A servo motor's rear bearing, its encoder and the encoder's cap all need a common seat that can be fitted after the rotor. Datum: rear bracket's face z = 0, z rearward.

- Bracket: bore 76 mm, 9 mm deep, sealed; four M4 screws, radius 50.5, at 67.5° + 90°k.
- Bearing 47 × 14 mm, z = -24 to -10, free to slide; behind it a wave washer 2.2 mm high pressing with 90 N. Load across: 255 N, briefly 410 N.
- Encoder: face at z = 8, pilot 62 mm reaching in 6 mm, its 22 mm hub reaching z = -3, driven through the middle by the motor shaft, whose 18 mm end reaches z = -7; four M3 screws, radius 34, at 45° + 90°k. They reach in 6 mm, and must not catch while the encoder stands 4 mm off its seat.
- Cap: face at z = 6, O-ring 85 × 2 mm, four M4 screws, radius 50.5, at 22.5° + 90°k.
- A sensor plug 3.8 × 2.9 mm passes at radius 31.5, 180°.
- IP65, about 100 °C; 20,000 a year.

Everything here is centred on one axis, so the part is a die casting in A380, turned from both sides. The bearing seat is 47.02 mm, which lets the outer ring slide under its washer. Its floor lies at z = -7.8: the bearing's end at -10 plus the washer's 2.2 mm.

The spigot is 75.97 mm in a 76 mm bore, with an O-ring groove that leaves 1.55 mm for a 2 mm cord. The flange is 112 mm across and 6 mm thick, thinned by eight shallow pockets between the screws.

A full ring for the encoder's pilot would stand in the plug's way. Instead four lands at the encoder's screws are bored to 62 mm, and the recess between them is wider. The plug goes through a cored 6.6 mm hole there. Each M3 thread starts below a plain mouth 2.5 mm deep. With the encoder 4 mm off its seat the screws reach in 2 mm, or 2.3 mm if they are 0.3 mm over length; in a mouth 1.5 mm deep they would be up to 0.8 mm into the thread, and could catch. The deeper mouth still leaves each screw 3.5 mm of thread.

The part in CadQuery (millimetres):

```python
"""Bearing holder."""

from math import cos, radians, sin, tan
import cadquery as cq

FRONT_L, STACK_L, REAR_L = 35, 110, 37  # the motor's front bracket, stator and rear bracket; REAR_BEARING_Z counts from the front, the part's z from the rear bracket's face
STACK_END = FRONT_L + STACK_L
BODY_L = STACK_END + REAR_L
WALL = 4.5
STOCK, DRAFT, CORE_DRAFT = 0.8, 1, 2  # die castings: machining stock, outer and inner draft
NOSE = 0.4  # radius in turned corners
REAR_BEARING, REAR_BEARING_Z = (20, 47, 14), 158  # 6204
SEAT_PLAY = 0.02
WAVE_WASHER = (46.6, 39.2, 0.6, 2.2, 0.3)  # outside, bore, sheet, working height, and how far it presses
THERMISTOR_ANGLE = 180
SPIGOT_D, SPIGOT_L, SPIGOT_PLAY = 76, 8, 0.03
HOLDER_D, HOLDER_T, HOLDER_RIM_D, HOLDER_RIM_H, HOLDER_BORE = 112, 6, 76.4, 2, 62
HOLDER_RING = (72, 2, 2.65, 1.55)  # O-ring's bore and cord, groove's width and depth
HOLDER_POCKET = (47, 11, 22, 2)  # radius, width, arc and depth
HOLDER_FLOOR = REAR_BEARING_Z + REAR_BEARING[2] + WAVE_WASHER[3] - BODY_L
HOLDER_NOSE = REAR_BEARING_Z - 0.5 - BODY_L
COVER_R, HOLDER_SCREW_ANGLE, CAP_SCREW_ANGLE = 50.5, 67.5, 22.5
ENCODER_PILOT_H = 6  # how far the encoder's pilot reaches in
ENCODER_R, ENCODER_ANGLE, ENCODER_TAP_L = 34, 45, 7.5
ENCODER_SINK = 2.5  # plain mouth of each thread: no screw bites while the encoder stands 4 off its seat
LEAD_R = 31.5
LEAD_HOLE = 6.6
CAP_RING = (85, 2, 2.7, 1.5)
CLEARANCE = {2: 2.2, 2.5: 2.7, 3: 3.4, 4: 4.5}
PITCH = {2: 0.4, 2.5: 0.45, 3: 0.5, 4: 0.7, 5: 0.8}


def polar(r, angle):
    return r * cos(radians(angle)), r * sin(radians(angle))


def circle_of(r, count, first=0):
    return [polar(r, first + 360 * k / count) for k in range(count)]


def lean(height, angle=DRAFT):
    return height * tan(radians(angle))


def outline(corners):
    """A sketch through corners (x, y) or (x, y, radius)."""
    if sum(a[0] * b[1] - a[1] * b[0] for a, b in zip(corners, [*corners[1:], corners[0]])) < 0:
        corners = corners[::-1]
    points = [corner[:2] for corner in corners]
    sketch = cq.Sketch().polygon([*points, points[0]])
    for x, y, *radius in corners:
        if radius:
            sketch = sketch.reset().vertices(cq.selectors.NearestToPointSelector((x, y, 0))).fillet(radius[0])
    return sketch.reset()


def turned(corners):
    """Half a section (r, z), revolved about z."""
    return cq.Workplane("XZ").placeSketch(outline(corners)).revolve(360, (0, 0, 0), (0, 1, 0))


def arc_slot(r, wide, span, z):
    """Outline of a slot along an arc about the z axis."""
    inner, outer = r - wide / 2, r + wide / 2
    return (
        cq.Workplane("XY", origin=(0, 0, z))
        .moveTo(*polar(outer, -span / 2))
        .threePointArc((outer, 0), polar(outer, span / 2))
        .tangentArcPoint(polar(inner, span / 2), relative=False)
        .threePointArc((inner, 0), polar(inner, -span / 2))
        .tangentArcPoint(polar(outer, -span / 2), relative=False)
        .close()
        .val()
    )


def drilled(d, depth):
    """A blind hole down from z = 0, with the drill's point."""
    return turned([(0, 0), (d / 2, 0), (d / 2, -depth), (0, -depth - lean(d / 2, 31))])


def cored(d, depth, draft=CORE_DRAFT):
    """What a tapered pin of the die leaves, down from z = 0."""
    pin = cq.Solid.makeCone(d / 2 - lean(depth, draft), d / 2, depth, cq.Vector(0, 0, -depth))
    return cq.Workplane(obj=pin)


def tap_drill(d, depth):
    """Diameter and depth of the hole under a blind thread."""
    return d - PITCH[d], depth + 2 * PITCH[d]


def face_groove(ring, z):
    """The groove for an O-ring, in a face at z that looks along +z."""
    bore, _, width, depth = ring
    return turned([(bore / 2, z), (bore / 2, z - depth), (bore / 2 + width, z - depth), (bore / 2 + width, z)])


def grooved(d, start, width):
    """An outside groove down to diameter d."""
    return turned([(d / 2, start), (d, start), (d, start + width), (d / 2, start + width)])


HOLDER_TOP = HOLDER_T + HOLDER_RIM_H
REAR_SEAT_R, SPIGOT_R = (REAR_BEARING[1] + SEAT_PLAY) / 2, (SPIGOT_D - SPIGOT_PLAY) / 2
REAR_SEAT_CONTOUR = [(REAR_SEAT_R + 0.5, HOLDER_NOSE), (REAR_SEAT_R, HOLDER_NOSE + 1), (REAR_SEAT_R, HOLDER_FLOOR, NOSE)]
SPIGOT_CONTOUR = [(SPIGOT_R - 0.4, -SPIGOT_L), (SPIGOT_R, 1 - SPIGOT_L), (SPIGOT_R, 0, NOSE)]
RIM_CONTOUR = [(HOLDER_RIM_D / 2 - 0.5, HOLDER_TOP), (HOLDER_RIM_D / 2, HOLDER_TOP - 0.5), (HOLDER_RIM_D / 2, HOLDER_T, NOSE)]
RECESS_CONTOUR = [(HOLDER_BORE / 2 + 0.3, HOLDER_TOP), (HOLDER_BORE / 2, HOLDER_TOP - 0.3), (HOLDER_BORE / 2, HOLDER_TOP - ENCODER_PILOT_H - 1, NOSE)]
EDGE_CONTOUR = [(HOLDER_D / 2 - 0.5, HOLDER_T), (HOLDER_D / 2, HOLDER_T - 0.5)]
HOLDER_RING_Z = -2 * HOLDER_RING[2]


def lead_core():
    """The die's pin for the thermistors' leads and plug."""
    depth = HOLDER_TOP + SPIGOT_L + 2
    pin = cored(LEAD_HOLE + 2 * lean(depth), depth + STOCK, DRAFT)
    return pin.translate((*polar(LEAD_R, THERMISTOR_ANGLE), HOLDER_TOP + STOCK))


def bearing_holder_casting():
    top, nose, floor, edge = HOLDER_TOP + STOCK, HOLDER_NOSE - STOCK, HOLDER_FLOOR - STOCK, HOLDER_D / 2 + STOCK
    seat, spigot, rim = REAR_SEAT_R - STOCK, SPIGOT_R + STOCK, HOLDER_RIM_D / 2 + STOCK
    casting = turned([(10, floor), (seat - 0.3, floor, 1), (seat + 0.3, nose), (seat + WALL, nose), (seat + WALL + 0.6, -SPIGOT_L, 1.5),
                      (spigot - 0.3, -SPIGOT_L), (spigot, -STOCK, 1), (edge, -STOCK), (edge - 0.3, HOLDER_T + STOCK),
                      (rim, HOLDER_T + STOCK, STOCK), (rim - 0.2, top), (10.9, top)])

    recess = (  # lands at the encoder's screws centre it
        cq.Sketch()
        .circle(rim - WALL)
        .parray(ENCODER_R, 0, 360, 4)
        .circle(ENCODER_R - HOLDER_BORE / 2 + STOCK, mode="s")
        .reset()
        .clean()
        .vertices()
        .fillet(2.5)
        .reset()
    )
    casting = casting.cut(
        cq.Workplane("XY")
        .placeSketch(recess)
        .extrude(top - floor - WALL, taper=3)
        .faces(">Z")
        .edges()
        .fillet(1.2)
        .rotate((0, 0, 0), (1, 0, 0), 180)
        .rotate((0, 0, 0), (0, 0, 1), ENCODER_ANGLE)
        .translate((0, 0, top))
    )

    r, wide, span, deep = HOLDER_POCKET
    mouth = arc_slot(r, wide, span, -STOCK)
    bottom = arc_slot(r, wide - 2 * lean(deep + STOCK, 5), span, deep)
    pocket = cq.Workplane(obj=cq.Solid.makeLoft([mouth, bottom], True)).faces(">Z").edges().fillet(1)
    for k in range(8):  # between the screws
        casting = casting.cut(pocket.rotate((0, 0, 0), (0, 0, 1), 45 * k))

    pin = cored(tap_drill(3, 0)[0] + 2 * lean(STOCK, CORE_DRAFT), ENCODER_TAP_L + 0.5)
    for x, y in circle_of(ENCODER_R, 4, ENCODER_ANGLE):
        casting = casting.cut(pin.translate((x, y, top)))
    return casting.cut(lead_core())


holder = (
    bearing_holder_casting()
    .cut(turned([(0, HOLDER_NOSE - 2), (HOLDER_D, HOLDER_NOSE - 2), (HOLDER_D, 0), *SPIGOT_CONTOUR[::-1], (HOLDER_BORE / 2, -SPIGOT_L),
                 (HOLDER_BORE / 2, HOLDER_NOSE), *REAR_SEAT_CONTOUR, (0, HOLDER_FLOOR)]))
    .cut(turned([(0, HOLDER_TOP + 2), (HOLDER_D, HOLDER_TOP + 2), (HOLDER_D, 0), (HOLDER_D / 2, 0), *EDGE_CONTOUR[::-1], *RIM_CONTOUR[::-1], *RECESS_CONTOUR,
                 (0, RECESS_CONTOUR[-1][1])]))
    .cut(grooved(SPIGOT_D - 2 * HOLDER_RING[3], HOLDER_RING_Z, HOLDER_RING[2]))
    .cut(face_groove(CAP_RING, HOLDER_T))
)
for x, y in circle_of(ENCODER_R, 4, ENCODER_ANGLE):
    holder = holder.cut(drilled(*tap_drill(3, ENCODER_TAP_L)).translate((x, y, HOLDER_TOP)))

top_plane = cq.Workplane("XY", origin=(0, 0, HOLDER_TOP))
holder = holder.copyWorkplane(top_plane).polarArray(COVER_R, HOLDER_SCREW_ANGLE, 360, 4).hole(CLEARANCE[4])
holder = holder.copyWorkplane(top_plane).polarArray(COVER_R, CAP_SCREW_ANGLE, 360, 4).hole(4)  # M4
holder = (
    holder.copyWorkplane(top_plane)
    .polarArray(ENCODER_R, ENCODER_ANGLE, 360, 4)
    .cboreHole(3, CLEARANCE[3], ENCODER_SINK, ENCODER_TAP_L)
)

result = holder
```
